On the inner stage of a telescopic mast, hoses that come down from a pulley must be clamped well above the stage's lowest cross bar. Heights count from that bar's lower edge, distances rearward from its rear face.
- The cross bar is 100 mm high and can be welded.
- The clamp's M6 screw sits 45 mm behind the bar's face, at a height of 305 mm.
- The clamp is 15 mm high and covers from 3 to 71 mm behind that face. It presses the hoses against a flat seat.
- Ties of the fixed mast pass 77 mm behind the face as the stage travels.
- The hoses may tug with 100 N in any direction.
- 200 a year; indoors.

The seat stands 200 mm above the only thing it can be welded to, so the part is an upright arm. I cut it from 8 mm S235 plate by laser, since the shape then costs nothing extra, and drill and tap it for the M6 screw.

At the top it is 71 mm deep, which backs the whole clamp and keeps 6 mm from the passing ties. Downward its rear edge slopes in to 30 mm. The front edge stays straight and lies against the cross bar over 70 mm, for the weld.

The worst tug is sideways, across the plate. At the bar's upper edge the arm is 41 mm deep, and 100 N × 205 mm on 440 mm³ give 47 MPa.

The part in build123d (millimetres):

```python
"""Inner clamp bracket. y is height and x points forward: the cross bar's lower edge is at y = 105, its rear face at x = 1385."""

from build123d import *

CUT = Mode.SUBTRACT
PLATE = 15
THICK = 20
CHANNEL_W, CHANNEL_H, CHANNEL_T = MAST_CHANNEL = 140, 55, 15
FEED_D = 15
SHIFT_HOSE_D = 9.5
LINE_D, GROOVE_WALL = (SHIFT_HOSE_D, SHIFT_HOSE_D, 8), 2
LINE_AT = [sum(before + 1 + GROOVE_WALL for before in LINE_D[:k]) + (d + 1) / 2 for k, d in enumerate(LINE_D)]  # from the first one's groove wall
FEED_GROOVE = GROOVE_WALL + (FEED_D + 1) / 2
LINE_GROOVES = [2 * FEED_GROOVE + at for at in LINE_AT]
CLAMP_SPAN = (-26, 42)
CLAMP_LINES = [6 + at for at in LINE_AT]
GUIDE_T = 8
MAST_X = 1470
MAST_BACK = MAST_X - CHANNEL_W / 2
INNER_Z = 105
HEAD_X = (1305, 1305 + THICK)
CLAMP_X = HEAD_X[1] + 1 + LINE_GROOVES[0] - CLAMP_LINES[0]
INNER_CLAMP_Z = 410


def discs(d, points, mode=CUT):
    with Locations(*points):
        Circle(d / 2, mode=mode)


def outline(*corners, mode=Mode.ADD):
    """A polygon; a corner's third number is its radius."""
    face = Face(Wire.make_polygon([c[:2] for c in corners]))
    for corner in corners:
        if len(corner) > 2:
            face = face.fillet_2d(corner[2], [face.vertices().sort_by_distance(corner[:2])[0]])
    add(face if face.normal_at().Z > 0 else -face, mode=mode)


back, front, low, top = CLAMP_X + CLAMP_SPAN[0], MAST_BACK - PLATE, INNER_Z + 30, INNER_CLAMP_Z + 15
with BuildPart() as plate:
    with BuildSketch():
        outline((front - 30, low, 5), (front, low), (front, top, 5), (back, top, 5), (back, top - 40, 10))
        discs(6, [(CLAMP_X, INNER_CLAMP_Z)])
    extrude(amount=GUIDE_T)

result = plate.part
```
